The earthing switch's handle has to click into its two end positions. A ball plunger does that, pressing up into notches in the rim of the handle's disc. You design its holder; we need 300 a year.

Coordinates: x from the cell's centre line, y from its front face, z from the ground. The disc has a radius of 64 about y = 410, z = 600, and fills x = 392 to 398. The plunger is M16 x 33 with a hexagon socket in its lower end, and presses with up to 110 N. Its nose belongs at x = 395, y = 410, z = 535.5, and the fitter must be able to set that height.

The holder sits on a frame member's flat face at x = 417.5, which spans y = 380 to 440. A plate on the same face begins at z = 543. The truck passes at x = 375, and the handle's arm, 50 wide, slants down to the front at 45°.

A threaded block on the frame is all this takes. It is sawn from 30 x 25 flat bar of S235, 36.5 long, tapped M16 right through, and welded to the frame member by its end. The thread is masked when the frame is coated.

The thread's axis lies 22.5 from the welded end, which puts the plunger under the middle of the disc. Beyond it the bar runs on for 14, leaving 6 of wall outside the thread and 6 of air to the truck. The sides have 7 of wall.

The block is 25 high, so the thread has 25 / 2 = 12.5 turns, and the height is set by screwing. Thread-locking compound then keeps it. Its top stays 2.5 below the disc. The plunger stands 6 out underneath, where a key reaches the socket.

Load decides nothing: 110 N x 22.5 = 2.5 N m on 3.1 cm³ is under 1 MPa.

CAD program (FreeCAD, mm):

```python
"""Plunger block. The origin is on the thread's axis at the lower face: x = 395, y = 410, z = 508.5 in the cell."""

import FreeCAD as App
import Part
from FreeCAD import Vector

WIDTH = 900
HALF = WIDTH / 2
SIDE_T = 2.5
INSIDE = HALF - SIDE_T
STIFF_DEEP = 30
FRONT_STIFF_Y = 410
STIFF_X = INSIDE - STIFF_DEEP
LEVER_T = 6
EARTH_DRIVE = (FRONT_STIFF_Y, 600)
EARTH_CRANK_X = 392
DISC_R = 64
PLUNGER_THREAD = 25
PLUNGER_AT = (EARTH_CRANK_X + LEVER_T / 2, EARTH_DRIVE[0], EARTH_DRIVE[1] - DISC_R - 0.5)

block = Part.makeBox(STIFF_X - PLUNGER_AT[0] + 14, 30, PLUNGER_THREAD, Vector(-14, -15, 0))
hole = Part.makeCylinder(16 / 2, PLUNGER_THREAD)

result = block.cut(hole)
Part.show(result)
```
